A small motor is pushed into the open neck of its gearbox. Something has to keep it pressed home through knocks, and come off by hand for repair.

Datum: the flat face of the motor's end cap, distances toward the gearbox.
- A round boss, 10 mm across and 2 mm high, stands behind that face, in its middle.
- The neck's two flat sides are 17.2 mm apart. Each has a hook 5 mm wide and 3.5 mm long, ramped on the motor's side, its holding face at 21.4 mm.
- One hook is 0.8 mm high. The other is 1.9 mm high and has a 0.3 mm lip over its holding face, 0.9 mm above the side.
- On the low hook's side a plate lies 0.8 mm off the neck, from 12.9 mm on. The gearbox is screwed to it once the strap is on.
- On that side two solder tags stand 12.1 mm apart, 2.5 mm from the cap's face.
- Motor lengths vary slightly.
- Indoors; 16,000 a year.

A rigid clip would need an exact motor length. A soft TPU strap makes its own force: its windows end at 21.1 mm, 0.3 mm short of the hooks, so it always pulls. To pass the lip it stretches by about 0.7 mm, or 3%, which TPU takes again and again.

It is a U with legs 0.8 mm thick, all the room there is beside the plate. The legs are 10.4 mm wide and pass between the solder tags. Each has a window 5.4 mm wide for the hook, and a 3 mm web beyond it that rides up the ramp and drops behind. Over the low hook the web needs 1.6 mm, twice what the plate leaves, so for repair the gearbox is unscrewed from the plate before the strap is drawn off.

The motor's boss needs a 10.2 mm hole, which would leave 0.1 mm either side in a strap of that width. The middle therefore widens to 16.6 mm and keeps 3.2 mm at each side.

Moulding it as a U, with slides for the windows, gives it its bends without residual spring.

The part in FreeCAD (millimetres):

```python
"""Motor strap. A soft clear U over the motor's end cap, z toward the gearbox. It is drawn on by its ends: they ride up the hooks' ramps, stretch, and drop behind them."""

import FreeCAD as App
import Part
from FreeCAD import Vector

FIT = 0.1  # locates moulded pieces
NECK_HALF = 8.6
MOTOR_X = 26.4
HOOK = (3.5, 5)
HOOK_X = 30
CAN_LENGTH = 20.5
CAP_LENGTH = 4.5
REAR_BOSS = (10, 2)
STRAP_SHEET = 0.8
STRAP_WIDTH = 10.4
STRAP_EYE_WIDTH = 16.6
STRAP_WEB = 3
STRAP_BEND_R = 0.8
STRAP_PULL = 0.3  # it is this much short, and stretches to press the motor home

STRAP_LEG = MOTOR_X + CAN_LENGTH + CAP_LENGTH - HOOK_X + STRAP_WEB - STRAP_PULL


def strap_ears():
    """The widened middle of the strap, round the motor's rear boss."""
    x, near = NECK_HALF - 2 * STRAP_BEND_R, STRAP_WIDTH / 2
    far = STRAP_EYE_WIDTH / 2
    quarter = [(x, near), (x - far + near, far)]
    return [*quarter, *((-a, b) for a, b in quarter[::-1]), *((-a, -b) for a, b in quarter), *((a, -b) for a, b in quarter[::-1])]


def bent_block(half, bottom, radius):
    """A block as wide as the strap, up to the ends of its legs, with its two bends rounded."""
    block = Part.makeBox(2 * half, STRAP_WIDTH, STRAP_LEG - bottom, Vector(-half, -STRAP_WIDTH / 2, bottom))
    bends = [e for e in block.Edges
             if abs(e.CenterOfMass.z - bottom) < 0.01 and abs(e.CenterOfMass.x) > half - 0.01]
    return block.makeFillet(radius, bends)


outside = NECK_HALF + STRAP_SHEET
strap = bent_block(outside, -STRAP_SHEET, STRAP_BEND_R + STRAP_SHEET)
strap = strap.cut(bent_block(NECK_HALF, 0, STRAP_BEND_R))

leg_corners = [e for e in strap.Edges
               if e.CenterOfMass.z > STRAP_LEG - 0.01 and abs(e.CenterOfMass.y) > STRAP_WIDTH / 2 - 0.01]
strap = strap.makeFillet(STRAP_WEB / 2, leg_corners)

points = [Vector(x, y, -STRAP_SHEET) for x, y in strap_ears()]
ears = Part.Face(Part.makePolygon(points + points[:1])).extrude(Vector(0, 0, STRAP_SHEET))
strap = strap.fuse(ears).removeSplitter()

strap = strap.cut(Part.makeCylinder(REAR_BOSS[0] / 2 + FIT, STRAP_SHEET, Vector(0, 0, -STRAP_SHEET)))

eye_width = HOOK[1] + 4 * FIT
eyes = Part.makeBox(2 * outside, eye_width, 2 * HOOK[0],
                    Vector(-outside, -eye_width / 2, STRAP_LEG - STRAP_WEB - 2 * HOOK[0]))
strap = strap.cut(eyes)

result = strap
Part.show(result)
```
